At each end of its stroke a motor-driven carriage has to push a collar on a trip rod, which reverses the motor; this piece is the carriage's pusher. With the rod's axis as x = z = 0 and y = 0 at the pusher's head-side end, the rod is a 6 mm hexagon along y, the collars are 18 mm in diameter, and the carriage offers a vertical face at x = 25 with two 4.5 mm screw holes at y = 12, z = ±5.5. It travels 232 mm without rubbing on the rod and pushes with 10 N at most; a deck lies 25 mm below the axis, a link end swings up to y = -5, and yearly demand is 150.

A block that surrounds the rod pushes each collar evenly, whereas a finger on one side would tilt it. The force is tiny, so aluminium serves, milled from plate and anodised.

The 8 mm bore clears the hexagon's corners, 6.9 mm across, by about 0.5 mm a side. The block runs from the carriage's face at x = 25 to x = -7, leaving 3 mm of wall beyond the bore. It is 22 mm high and so stays 14 mm above the deck. Its length is 24 mm, with both end faces square to the rod.

Two M4 threads enter the mounting face, 11 mm apart, so the block can't turn on its fixing. Each has 12 mm of thread in a hole 14.1 mm deep, which still leaves 6.9 mm before the bore.

The model, in CadQuery:

```python
"""Striker. Its origin lies on the trip rod."""

import cadquery as cq

PITCH = {3: 0.5, 4: 0.7, 5: 0.8, 6: 1, 8: 1.25, 10: 1.5, 12: 1.75}
FIN_T = 6
TRIP_X = -28
TRIP_AF = 6  # hexagon bar: neither the rod nor its collars can turn toward the link
STRIKER = (32, 24, 22)
STRIKER_SCREW_Z = 5.5
SIDES = (-1, 1)


def tap(body, d, depth, spots, face, origin):
    """Blind threads, drilled three pitches deeper."""
    body = body.faces(face).workplane(origin=origin).pushPoints(spots).hole(d, depth)
    return (
        body.faces(face)
        .workplane(origin=origin)
        .pushPoints(spots)
        .hole(d - PITCH[d], depth + 3 * PITCH[d])
    )


w, t, h = STRIKER
face = -FIN_T / 2 - TRIP_X
striker = (
    cq.Workplane("XY")
    .box(w, t, h, centered=(True, False, True))
    .translate((face - w / 2, 0, 0))
    .edges("|Y")
    .fillet(1.5)
    .faces("<Y")
    .workplane(origin=(0, 0, 0))
    .hole(TRIP_AF + 2, t)
)
striker = tap(striker, 4, 12, [(0, s * STRIKER_SCREW_Z) for s in SIDES], ">X", (face, t / 2, 0))

result = striker
```
